Two charging leads leave the sealed housing of a robotic mower through its floor. Two like pieces together close the hole round them; design that piece.

- The hole is 12 mm in diameter, in a plastic floor 3 mm thick.
- Each lead is 1.6 mm in diameter. Both arrive with ring lugs 7 mm wide already crimped on, and these pass through the bare hole first.
- The pieces are then closed round the leads and pushed in by hand from inside the housing.
- They must stay in without glue or screws when a lead is tugged lightly.
- Splashing water and wet grass reach the underside; the housing is to meet IP24.
- 40,000 pieces a year, two to a mower.

A closed ring would have to pass over the 7 mm lugs, so the seal is split through the middle of both leads. Each half has two half-round grooves, 3.6 mm apart, and the halves are identical.

EPDM rubber withstands weather and gives enough to seal by squeeze. The neck is 12.6 mm in a 12 mm hole, which also presses the halves together. The grooves make 1.4 mm bores round 1.6 mm leads.

The head is 16.6 mm across and stops the seal on the inner face. Below the 3 mm neck, a lip of 14.2 mm catches behind the floor by 1.1 mm a side. It tapers to 10.2 mm so that it can be pushed through from above.

Each half is pressed in an open cavity against a flat plate. Beads on the plate form the grooves, so the mould needs no cores.

CAD program (build123d, mm):

```python
"""Grommet. One of two halves that close round the finished leads. Its neck is larger than the tub's hole, and its grooves are smaller than the leads."""

from math import radians, tan
from build123d import *

def both(places):
    """Each place, and its twin on the right side."""
    return [(x, side * y, *rest) for x, y, *rest in places for side in (1, -1)]


WALL = 3  # large mouldings
DRAFT = 1
GROMMET_HOLE = 12
GROMMET_LEAD_Y = 1.8
CHARGER_WIRE = 1.6


def slope(angle):
    return tan(radians(angle))


def boss(d, z0, z1, at=(0, 0), draft=DRAFT):
    """A round boss or core pin that has diameter d at z0 and narrows toward z1."""
    base, high = Plane((at[0], at[1], z0), x_dir=(1, 0, 0), z_dir=(0, 0, 1 if z1 > z0 else -1)), abs(z1 - z0)
    return Solid.make_cone(d / 2, d / 2 - high * slope(draft), high, base) if draft else Solid.make_cylinder(d / 2, high, base)


def hole(d, z0, z1, at=(0, 0)):
    return boss(d, z0, z1, at, 0)


def turned(profile):
    """A body of revolution about Z through (r, z)."""
    return Solid.revolve(Face(Wire.make_polygon([(r, 0, z) for r, z in profile])), 360, Axis.Z)


def cut(*shapes):
    for shape in shapes:
        add(shape, mode=Mode.SUBTRACT)


r = GROMMET_HOLE / 2 + 0.3
with BuildPart() as grommet:
    add(turned([(0, 2), (r + 1, 2), (r + 2, 0), (r, 0), (r, -WALL), (r + 0.8, -WALL), (r - 1.2, -WALL - 2.5), (0, -WALL - 2.5)]))
    split(bisect_by=Plane.YZ, keep=Keep.TOP)
    cut([hole(CHARGER_WIRE - 0.2, -WALL - 3, 3, at) for at in both([(0, GROMMET_LEAD_Y)])])

result = grommet.part
```
